One transparent skin covers the sloping control panel of a laboratory heater-shaker. Positions in mm: x from the panel's middle, y down the slope from its upper edge.
- It lies in a recess from y 4.5 to 74.5, 139 wide at the top and 135 at the bottom, with corners R3 and R5.5. Above the adhesive backing 0.15 is left, and the skin must not stand proud.
- A display behind it shows 58 x 30, centred at (0, 31).
- Four keys, 10 across, at x −46, −26, −6 and 14, y 62.5, are pressed through it. Their crowns lift it 0.1 at rest and travel 0.3, at up to 4 N.
- The knob's fixed neck, 7 across, comes through at (46.5, 57.5). A rubber seal, 15 across, is stuck on round it.
- Spills, water and 70% ethanol stay out of the panel.
- 3,000 a year.

Every opening in the skin would be a leak, so keys and display lie behind closed film. The only hole is the one that the knob's neck needs. At 8 mm it leaves 0.5 mm round the neck, and the 15 mm seal still has a ring of film 3.5 mm wide to stick to.

The material is clear polyester, 0.15 mm thick. It fills the depth left above the backing, so its face is flush and a cloth meets no step. Polyester stands ethanol, and at this thickness it yields to the keys' 0.3 mm of travel.

The outline is 138 mm wide at the top, 134 mm at the bottom and 69 mm high. That leaves about 0.5 mm to the recess all round, so the film can be laid in without trimming. The corners, R2.5 above and R5 below, follow the recess.

Outline and hole are cut in one stroke on a steel-rule die, a cheap tool for 3,000 a year.

The part in FreeCAD (millimetres):

```python
"""Overlay. One closed film over keys and display.

Here y runs up the slope from the panel's upper edge, so the brief's y values
are negative; z points out of the panel, from the film's underside.
"""

import FreeCAD as App
import Part
from FreeCAD import Vector

overlay_top, overlay_bottom, overlay_t = (69, -5), (67, -74), 0.15
knob_at = (46.5, -57.5)


def upright_edges(shape, y):
    """The edges along z at the given y."""
    return [e for e in shape.Edges
            if abs(e.CenterOfMass.z - overlay_t / 2) < 1e-4
            and abs(e.CenterOfMass.y - y) < 1e-4]


(top_x, top_y), (low_x, low_y) = overlay_top, overlay_bottom
outline = Part.makePolygon([
    Vector(-low_x, low_y, 0),
    Vector(low_x, low_y, 0),
    Vector(top_x, top_y, 0),
    Vector(-top_x, top_y, 0),
    Vector(-low_x, low_y, 0),
])
overlay = Part.Face(outline).extrude(Vector(0, 0, overlay_t))
overlay = overlay.makeFillet(5, upright_edges(overlay, low_y))
overlay = overlay.makeFillet(2.5, upright_edges(overlay, top_y))

knob_hole = Part.makeCylinder(8 / 2, overlay_t + 2, Vector(*knob_at, -1))
overlay = overlay.cut(knob_hole)

result = overlay
Part.show(result)
```
